- Closes the far end of an enclosed ball screw axis and ties its three profiles together there.
- Datum: middle of the body's width, at its underside, which is ground and bolts down on the machine's bed. The body's end is ground flat, 105 wide and 55 high, with its top edges chamfered 2 mm.
- M4 threads in that end, 10 deep: 29 mm either side at 4 high, and 46.9 either side at 50 high.
- A bearing block inside touches the cap. Between 33.5 and 49 high its back is 74 wide. When the carriage hits its bumpers, the block pushes outward with about 4.5 kN at 41.5 high. Ignore any help from the block's own screws.
- The screw's end stops 3 mm inside.
- Dust and chips outside; 15 mm of free room.
- 300 a year.

The bumper blow sizes this plate. Levered about the lower screws, the upper pair takes 4.5 x 37.5 / 46 = 3.7 kN, or 1.8 kN each. The block's edge presses 37 mm from the middle, 9.9 mm inboard of those screws. If about 25 mm of plate width carries that, a 5 mm plate sees 6 x 1830 x 9.9 / (25 x 5²) = 174 MPa, against 240 for 6061-T6. A 4 mm plate would see 272 and yield.

The outline repeats the body's end, 105 wide with 2 mm chamfers on top, except at the bottom. The 4.5 mm holes let the cap drop 0.25 mm on its M4 screws, and an edge level with the body's underside would then hold the body off the bed. So the lower edge lies 0.5 mm above the underside, which leaves the cap 54.5 high and still 0.25 mm clear of the bed when it has dropped. The lower screws' heads, 7.6 mm across, overhang that edge by 0.3 mm and end 0.2 mm above the bed. There is no opening besides the four plain 4.5 mm screw holes. Button heads lie on the outside, where there is room, so the plate keeps its full thickness under them. It is milled from plate and anodised. At 300 a year a tool for so simple a shape wouldn't pay.

The part in CadQuery (millimetres):

```python
"""End cap."""

import cadquery as cq

WIDTH, HEIGHT = 105, 55
CAP_T = 5
CAP_Z = 0.5  # the lower edge stays clear of the bed when the cap drops on its screws
SIDE = WIDTH / 2
SIDES = (-1, 1)
CLEAR = {3: 3.4, 4: 4.5, 5: 5.5}
BASE_PORTS = [(s * 29, 4) for s in SIDES]
COVER_CHAMFER = 2
PORT_Y = 46.9
PORT_Z = 50
END_PORTS = BASE_PORTS + [(s * PORT_Y, PORT_Z) for s in SIDES]


def mirrored(half):
    """The corners of one side, carried on round the other."""
    return half + [(-u, v) for u, v in reversed(half)]


CAP_SECTION = mirrored([(SIDE, CAP_Z), (SIDE, HEIGHT - COVER_CHAMFER), (SIDE - COVER_CHAMFER, HEIGHT)])

result = (
    cq.Workplane("YZ")
    .polyline(CAP_SECTION)
    .close()
    .pushPoints(END_PORTS)
    .circle(CLEAR[4] / 2)
    .extrude(CAP_T)
)
```
